A plate closes the front of a sensor hood on a small classroom robot and holds the ultrasonic board behind it; pupils will drive it into walls. Taking x from the centre line, z up from the deck and y back from the plate's front, the hood's inner walls are at x ±25.75, its roof's underside is at z 29, and two M3 screws come down through the roof at x ±19.7, y 8.2, with free room behind to y 20. The board lies flat against the plate's back and has two 16 mm transducers at x ±13, z 12.1 that must look out, M1.6 screw holes at x ±21, z 3.3 and 20.9, and a row of four solder pins, 7.5 long and centred on x 0, z 20.3, that stand 1.2 proud toward the plate; the yearly need is 4,000.

One plate with two tabs does both jobs, so I cut and fold it from 1.5 mm 5052 sheet. It stands 0.4 clear of the hood's walls and of the deck, so it drops in without filing.

The tabs bend back under the roof, 13 deep and 10.5 wide. Each has a 4.2 mm hole for a pressed-in M3 nut, drilled after bending, so the roof screws can be driven with no hand inside the hood. Slots of 1.5 separate the tabs from the middle of the plate, which carries on up to 0.2 below the roof and closes the gap between them.

The transducers pass through 16.6 mm holes, 0.3 clear all round. Four 1.8 mm holes take the board's screws. The solder pins stand 1.2 proud, less than the sheet's thickness, so an 11.5 x 3.5 slot lets the board lie flat without shorting them.

CAD program (OpenSCAD, mm):

```openscad
// Sensor face. Front plate of the housing, with two tabs under the roof. Its front is y = 0, the deck z = 0.

$fn = 96;
eps = 0.01;

T = 1.5;
BEND_R = 1.5;  // the least that 5052 bears
BEND_OUT = BEND_R + T;
RELIEF = 1.5;
CLEAR = 1.8;  // clearance hole for an M1.6 thread
CLINCH_HOLE = 4.2;
DECK_Z = 49.5;
HOUSING_W = 54.5;
HOUSING_H = 30.5;
HOUSING_FRONT = -76.5;
ROOF_SCREW_X = 19.7;
ROOF_SCREW_Y = -68.3;
FACE_GAP = 0.4;
FACE_TAB_X = 13;
FACE_TAB_L = 13;
SONAR_Z = 61.6;
SONAR_PITCH = 26;
SONAR_HOLE = 16.6;
SONAR_HOLES = [42, 17.6];
SONAR_PINS_UP = 8.2;
SIDES = [1, -1];

half = HOUSING_W / 2 - T - FACE_GAP;
top = HOUSING_H - T;
eyes = SONAR_Z - DECK_Z;
root = top - BEND_OUT - 0.8;
tab_end = HOUSING_W / 2 - BEND_OUT;
tab_start = FACE_TAB_X + RELIEF / 2;

function arc(centre, r, from, to, steps = 24) =
    [for (i = [0:steps]) let (a = from + (to - from) * i / steps) centre + r * [cos(a), sin(a)]];

// The front's outline, x across and y up.
module outline() {
    corner_r = 2;
    hull() {
        for (s = SIDES) translate([s * (half - corner_r), FACE_GAP + corner_r]) circle(corner_r);
        translate([-half, root - 1]) square([2 * half, 1]);
    }

    // the tongue between the tabs
    tongue = FACE_TAB_X - RELIEF / 2;
    tongue_r = 0.8;
    hull() {
        for (s = SIDES) translate([s * (tongue - tongue_r), top - 0.2 - tongue_r]) circle(tongue_r);
        translate([-tongue, root - 1]) square([2 * tongue, 1]);
    }
}

module sonar_holes() {
    translate([0, eyes]) {
        for (s = SIDES) {
            translate([s * SONAR_PITCH / 2, 0]) circle(d = SONAR_HOLE);
            for (t = SIDES)
                translate([s * SONAR_HOLES[0] / 2, t * SONAR_HOLES[1] / 2]) circle(d = CLEAR);
        }
        // room for the socket's pins
        translate([0, SONAR_PINS_UP])
            hull() for (s = SIDES) translate([s * (11.5 - 3.5) / 2, 0]) circle(d = 3.5);
    }
}

// The section of a folded tab, rooted in the plate.
module fold() {
    centre = [BEND_OUT, top - BEND_OUT];
    polygon(concat(
        [[0, root - eps]],
        arc(centre, BEND_OUT, 180, 90),
        [[FACE_TAB_L, top], [FACE_TAB_L, top - T]],
        arc(centre, BEND_R, 90, 180),
        [[T, root - eps]]
    ));
}

difference() {
    union() {
        translate([0, T, 0]) rotate([90, 0, 0]) linear_extrude(T)
            difference() {
                outline();
                sonar_holes();
            }
        for (x = [tab_start, -tab_end])
            translate([x, 0, 0]) rotate([90, 0, 90]) linear_extrude(tab_end - tab_start) fold();
    }
    for (s = SIDES)
        translate([s * ROOF_SCREW_X, ROOF_SCREW_Y - HOUSING_FRONT, top - T - eps])
            cylinder(d = CLINCH_HOLE, h = T + 2 * eps);
}
```
